This is the left wall of the fixed cradle that carries a draw-out circuit breaker. Datum: x 0 at the centreline, y 0 at the rear plane, z 0 lying 2 mm below the floor.

- Rail channel against x −161: M6 studs at y 40, 200, 360, z 63.5.
- Racking fork, M6 at (y, z) 294/96, 294/134, 323/104. A short circuit pushes it forward with about 3.7 kN.
- Side bracket, M6 at y 324 and 340, z 255. Upright, M6 at y 20, z 281.
- Shutter spring's 4 mm post at y 65.25, z 102.
- Floor: M12 at x −125, y 133 and 325, where two cross-channels join the walls.
- Rear: M8 at x −146, z 35, 136, 237, 280; earth bolt M8 at z 12, in a DIN 929 weld nut on the flange's inner face.
- A key must reach screws at y 107 and 337, z 90.

Keep within x −205, y 400 and z 340. Dry indoor air. 1,500 a year, without dedicated tooling.

The wall has to offer three faces: one to the rails, one to the floor and one to the rear bolts. One blank of 3 mm DC01, laser cut and folded twice, gives all three without a tool of its own.

The foot reaches in to x −112, which leaves 6 mm of metal beside each 14 mm floor hole. The rear flange reaches to x −131 and takes 9 mm holes for its M8 bolts, and one of 10.5 mm at z 12 for the earth bolt's weld nut. The nut's centring collar needs that size: a hole of 8.4 mm would pass the bolt but is 2.1 mm too small for the collar, and the nut could not sit flat to be welded.

At the fork, 3.7 kN over three M6 screws in 3 mm sheet is 3,700 / (3 x 6 x 3) = 69 MPa of bearing pressure on average and about 100 MPa at the lowest screw, which mild steel carries. Screws pass through 6.6 mm holes. The upright's hole is 8.7 mm, for a clinch nut, and two 12 mm holes admit the key.

The front edge slopes back above z 150. A few holes of 5, 7, 8.4 and 10 mm are spare. The wall is zinc plated after the cradle is welded, so the joints are covered too.

The model, in FreeCAD:

```python
"""Cradle side left."""

import math
import FreeCAD as App
import Part
from FreeCAD import Vector


def grid(us, vs):
    return [(u, v) for u in us for v in vs]


LEFT = -1
SHEET, THIN = 3, 2
FLOOR_Z = 2
WALL_X = 161  # inner face
WALL_OUT = WALL_X + SHEET
WALL_FRONT, WALL_TOP = 385, 305
FLANGE_X, FLANGE_TOP, FLANGE_BOLT_X = 131, 292, 146
UPRIGHT_BOLT_Z, HOUSING_BOLT_Z, SPARE_HOLE_Z, TIE_BOLT_Z, EARTH_Z = 280, (136, 237), 218, 35, 12
FLOOR_CHANNEL_Y = (133, 325)
MOUNT_X, MOUNT_HOLE = 125, 14  # floor fixing for two M12 bolts
UPRIGHT_SCREW = (20, 281)
OPTION_HOLES = {5: [(218, 212), (201, 218), (174, 211), (176, 157), (245, 129)], 7: [(218, 195), (249, 202)], 10: [(205, 192), (180, 200)]}
HOUSING_Y = (-1, 62)
SHUTTER_Y = HOUSING_Y[1] + THIN + 0.25
SHUTTER_SPRING_ENDS = grid([SHUTTER_Y + THIN / 2], (102, 198))
FIXING_SCREWS = grid((324, 340), [255])
WITHDRAWAL = 175
RAIL_Z = 63.5
CHANNEL_SCREWS = grid((40, 200, 360), [RAIL_Z])
FORK_Y = (287, 332)
FORK_SCREWS = [(294, 96), (294, 134), (323, 104)]
RAIL_STOPS = grid((FORK_Y[0] - WITHDRAWAL - 5, FORK_Y[1] + 5), [90])
CLINCH_NUTS = {6: (8.7, 11, 4)}  # shank, across, high
WELD_NUT_HOLE = 10.5  # for the centring collar of a DIN 929 M8
AXES = {"x": Vector(1, 0, 0), "y": Vector(0, 1, 0), "z": Vector(0, 0, 1)}


def view(axis, level, u, v):
    """A point on the sketch plane square to an axis."""
    return {"x": Vector(level, u, v), "y": Vector(u, level, v), "z": Vector(u, v, level)}[axis]


def outline(axis, level, corners):
    """A polygon; a third number rounds that corner."""
    points = [view(axis, level, c[0], c[1]) for c in corners]
    bends = []
    for i, (corner, point) in enumerate(zip(corners, points)):
        if len(corner) < 3:
            bends.append([point])
            continue
        radius = corner[2]
        before = (points[i - 1] - point).normalize()
        after = (points[(i + 1) % len(points)] - point).normalize()
        half = before.getAngle(after) / 2
        start = point + before * (radius / math.tan(half))
        middle = point + (before + after).normalize() * (radius / math.sin(half) - radius)
        end = point + after * (radius / math.tan(half))
        bends.append([start, middle, end])
    edges = []
    for bend, following in zip(bends, bends[1:] + bends[:1]):
        if len(bend) == 3:
            edges.append(Part.Arc(*bend).toShape())
        edges.append(Part.LineSegment(bend[-1], following[0]).toShape())
    return Part.Face(Part.Wire(edges))


def folded(t, edge, base, top):
    """The section of a sheet bent from a flange into the wall; the inside radius is one thickness."""
    return [(edge, base), (outer, base, 2 * t), (outer, top), (inner, top), (inner, base + t, t), (edge, base + t)]


def prism(axis, start, end, corners):
    return outline(axis, min(start, end), corners).extrude(AXES[axis] * abs(end - start))


def holes(axis, start, end, points, d):
    return [Part.makeCylinder(d / 2, abs(end - start), view(axis, min(start, end), u, v), AXES[axis]) for u, v in points]


hand = LEFT

inner, outer = hand * WALL_X, hand * WALL_OUT
wall = prism("x", inner, outer, [(6, FLOOR_Z), (9, FLOOR_Z), (9, 10), (13, 10), (13, 8), (WALL_FRONT, 8), (WALL_FRONT, 150), (375, 235),
                                 (352, WALL_TOP, 4), (60, WALL_TOP), (40, FLANGE_TOP), (6, FLANGE_TOP)])
flange = prism("z", FLOOR_Z, FLANGE_TOP, folded(SHEET, hand * FLANGE_X, 0, 8))
foot = prism("y", 13, WALL_FRONT, folded(SHEET, hand * 112, FLOOR_Z, 12))
part = wall.multiFuse([flange, foot]).removeSplitter()

cuts = holes("y", 0, SHEET, grid([hand * FLANGE_BOLT_X], (UPRIGHT_BOLT_Z, *HOUSING_BOLT_Z, TIE_BOLT_Z)), 9)
cuts += holes("y", 0, SHEET, [(hand * FLANGE_BOLT_X, SPARE_HOLE_Z)], 8.4)
cuts += holes("y", 0, SHEET, [(hand * FLANGE_BOLT_X, EARTH_Z)], WELD_NUT_HOLE)
cuts += holes("z", FLOOR_Z, FLOOR_Z + SHEET, grid([hand * MOUNT_X], FLOOR_CHANNEL_Y), MOUNT_HOLE)
cuts += holes("x", inner, outer, CHANNEL_SCREWS + FORK_SCREWS + FIXING_SCREWS, 6.6)
cuts += holes("x", inner, outer, RAIL_STOPS, 12)
cuts += holes("x", inner, outer, SHUTTER_SPRING_ENDS[:1], 4)
cuts += holes("x", inner, outer, [UPRIGHT_SCREW], CLINCH_NUTS[6][0])
for d, points in OPTION_HOLES.items():
    cuts += holes("x", inner, outer, points, d)

result = part.cut(cuts)
Part.show(result)
```
